Five wheels press the lower run of a crawler's track to the ground, and this part hangs them below a flat housing. The datum is on the housing's underside, midway along it and above the track's middle line, which runs 4 mm outboard of the housing's own. From there the wheels' axes lie 22 mm down at 0, ±60 and ±119 mm along the track; each wheel is 36 mm across and 51.4 mm long over its hubs, and turns on a 6 mm pin. The housing has M4 threads at ±109 mm along and ±19 mm across. The track's inner face runs 40 mm down, with guide lugs rising 11 mm from it, their outer sides bulging on an 18 mm radius from 18 mm off the middle at the tip to 29.5 mm at the root; walls stand 34 mm inboard and 32 mm outboard. A stone may put 422 N on one wheel, in grit and sewage. Yearly need: 80.

Two cheeks have to hold five pins in line, so the part is one channel milled from 6061 plate, with each pin's holes reamed through both cheeks together.

- **Section:** the cheeks are 52 mm apart, which leaves the wheels 0.6 mm of end play, and 5 mm thick. At 62 mm overall it stays inside both walls.
- **Depth:** 32 mm leaves 7 mm of metal below each pin. A 3.5 mm bevel inside the lower edges keeps the cheeks 4 mm from the lugs.
- **Openings:** four windows, 42 x 22 mm, in each cheek let mud out and save weight. The 3 mm web is open in the middle too.
- **Fixing:** four M4 screws pass through the web's ends.

With 422 N on one wheel, each cheek takes 211 N on 6 × 5 mm, or 7 MPa. Clearance and room for the holes set the thickness, not stress.

CAD program (FreeCAD, mm):

```python
"""Roller rail, as it sits on the crawler's left side.

x runs outboard (to the left), y to the rear, z up from the floor. The brief's datum is at x = 94, y = 0, z = 58.
"""

import FreeCAD as App
import Part
from FreeCAD import Vector

AXLE_Z = 96
MAIN_X = 94
CLEARANCE = {2: 2.4, 2.5: 2.9, 3: 3.4, 4: 4.5, 5: 5.5, 6: 6.6}
POD_Y = 130
POD_HALF = 38
POD_FIX_Y, POD_FIX_X = 109, 19                                  # the rail's screws, from the datum
ROLLER_SPAN = 52
ROAD_D, ROAD_PIN, ROAD_YS = 36, 6, (-119, -60, 0, 60, 119)
RAIL_Y, RAIL_PLATE, RAIL_WEB, RAIL_BOTTOM = 127, 5, 3, 26
RAIL_RELIEF = 3.5                                               # a bevel inside each cheek keeps it 4 from the track's lugs
RAIL_WINDOWS, RAIL_WINDOW = (-89.5, -30, 30, 89.5), (42, 30.5, 52.5)
SPROCKET_R = 78


def mirrored(half):
    """A whole outline from its half on the positive side of the first coordinate."""
    return [*half, *((-u, v) for u, v in reversed(half))]


def edges_along(shape, way):
    """The straight edges of a box that run along way."""
    return [e for e in shape.Edges if e.tangentAt(e.FirstParameter).cross(way).Length < 1e-6]


def pod_fixings(ys=(POD_FIX_Y, -POD_FIX_Y)):
    return [(MAIN_X + s * POD_FIX_X, y) for y in ys for s in (1, -1)]


ROAD_Z = AXLE_Z - SPROCKET_R + ROAD_D / 2


def make_roller_rail():
    top, half = AXLE_Z - POD_HALF, RAIL_HALF
    length, low, high = RAIL_WINDOW
    along_x, along_y, along_z = Vector(1, 0, 0), Vector(0, 1, 0), Vector(0, 0, 1)

    rail = Part.makeBox(2 * half, 2 * RAIL_Y, top - RAIL_BOTTOM, Vector(MAIN_X - half, -RAIL_Y, RAIL_BOTTOM))
    rail = rail.makeFillet(6, [e for e in edges_along(rail, along_x) if e.CenterOfMass.z < RAIL_BOTTOM + 0.1])

    windows = []
    for y in RAIL_WINDOWS:
        window = Part.makeBox(2 * half, length, high - low, Vector(MAIN_X - half, y - length / 2, low))
        windows.append(window.makeFillet(4.5, edges_along(window, along_x)))
    rail = rail.cut(windows)

    # window rims on the two outer faces
    reach = max(RAIL_WINDOWS) + length / 2
    rims = [e for e in rail.Edges
            if abs(e.CenterOfMass.x - MAIN_X) > half - 0.1
            and abs(e.CenterOfMass.y) < reach + 0.1
            and low - 0.1 < e.CenterOfMass.z < high + 0.1]
    rail = rail.makeChamfer(0.8, rims)

    inner = ROLLER_SPAN / 2
    channel = mirrored([(inner + RAIL_RELIEF, RAIL_BOTTOM), (inner, RAIL_BOTTOM + RAIL_RELIEF), (inner, top - RAIL_WEB)])
    points = [Vector(MAIN_X + u, -POD_Y, v) for u, v in channel]
    cuts = [Part.Face(Part.makePolygon(points + points[:1])).extrude(along_y * (2 * POD_Y))]

    opening = Part.makeBox(40, 192, RAIL_WEB, Vector(MAIN_X - 20, -96, top - RAIL_WEB))
    cuts.append(opening.makeFillet(8.5, edges_along(opening, along_z)))

    for y in ROAD_YS:
        cuts.append(Part.makeCylinder(ROAD_PIN / 2, 2 * half, Vector(MAIN_X - half, y, ROAD_Z), along_x))
    for x, y in pod_fixings():
        cuts.append(Part.makeCylinder(CLEARANCE[4] / 2, RAIL_WEB, Vector(x, y, top - RAIL_WEB), along_z))

    for tool in cuts:
        rail = rail.cut(tool)
    return rail.removeSplitter()


RAIL_HALF = ROLLER_SPAN / 2 + RAIL_PLATE

result = make_roller_rail()
Part.show(result)
```
